At one end of a sweeping head, a 94 mm roller brush must draw out lengthwise once a removable end plate is off, and this piece gives that plate its seat on the open end of a 2 mm stainless hood. Measured from the roller's axis, the hood's top is 57 mm up, its rear wall 52 mm behind and its front wall, which stands up from that top, 48 mm ahead, while a debris drawer passes 51.5 mm ahead. The plate is located by 5 mm grooved dowels 71 mm up and 10 mm either side of the axis, and clamped by M6 hand knobs at the same height, 31 mm either side; it carries the roller's end and takes knocks from 10 mm sills that lift the 9 kg head. The place is wet and gritty, and the yearly need is 2,000.

The seat has to be flat, so this is a flat 4 mm plate of 304 stainless, laser-cut and welded to the hood's end.

A 98 mm arch about the roller's axis lets the bristles pass with 2 mm all round. The plate ends 33 mm above the axis, which leaves the arch open below; the removable plate covers the rest, but stands 4 mm off the hood's end. Beside the hood's rear wall, which ends 25 mm below the axis, that alone would leave a slit 4 mm wide and 58 mm high, where grit gets out. A leg of this plate could fill it, but would be only 3 mm wide beside the arch and easily bent before it is welded. The hood's designer is therefore asked to make the rear wall 3.5 mm longer at this end, from its lower edge up to this piece. Until that is done, the slit stays open; then it narrows to 0.5 mm, and the removable plate still seats on this piece alone.

The knobs need threads that outlast daily use, so 8.7 mm holes take M6 clinch nuts of hardened stainless steel, the kind made for stainless sheet. They sit on the inner face, clear above the hood, and leave the outer face free for the plate. The two 5 mm dowel holes are drilled, because pressed pins want a truer hole than the laser leaves; being grooved, they need no reaming. Towards the drawer the plate reaches 50 mm, 1.5 mm short of its way.

The part in FreeCAD (millimetres):

```python
"""Sweep end frame. x runs outward along the roller, -y points ahead and z up; the roller's axis lies at y = -159, z = 47."""

import FreeCAD as App
import Part
from FreeCAD import Vector

PLATE = 4
CLINCH = {4: 5.4, 5: 6.4, 6: 8.7}  # holes for self-clinching nuts, where a sheet is thinner than its screw
ROLLER_D = 94
ROLLER_Z = ROLLER_D / 2
DRY_HALF = 240
ROLLER_GAP = 5
DRY_Y = -159
SWEEP_X = DRY_HALF + ROLLER_GAP
SWEEP_REAR = -107
BIN_WALL = -207
BIN_TOP = 136
SWEEP_KNOBS, SWEEP_DOWELS = [(-190, 118), (-128, 118)], [(-169, 118), (-149, 118)]
X = Vector(1, 0, 0)


def slab(start, end, corners):
    """Extrudes a polygon of (y, z) or (y, z, corner radius) along x from start to end."""
    points = [Vector(start, c[0], c[1]) for c in corners]
    solid = Part.Face(Part.makePolygon(points + points[:1])).extrude(X * (end - start))
    for y, z, radius in [c for c in corners if len(c) > 2]:
        middle = Vector((start + end) / 2, y, z)
        edges = [e for e in solid.Edges if e.CenterOfMass.distanceToPoint(middle) < 0.001]
        solid = solid.makeFillet(radius, edges)
    return solid


def pegs(start, end, places, d):
    """Cylinders along x."""
    return [Part.makeCylinder(d / 2, end - start, Vector(start, y, z), X) for y, z in places]


corners = [(BIN_WALL - 2, BIN_TOP), (BIN_WALL - 2, 80, 2), (SWEEP_REAR, 80, 2), (SWEEP_REAR, BIN_TOP - 4, 6)]
half = SWEEP_X

frame = slab(half, half + PLATE, corners)
holes = pegs(half, half + PLATE, [(DRY_Y, ROLLER_Z)], ROLLER_D + 4)
holes += pegs(half, half + PLATE, SWEEP_KNOBS, CLINCH[6])
holes += pegs(half, half + PLATE, SWEEP_DOWELS, 5)
for hole in holes:
    frame = frame.cut(hole)

result = frame
Part.show(result)
```
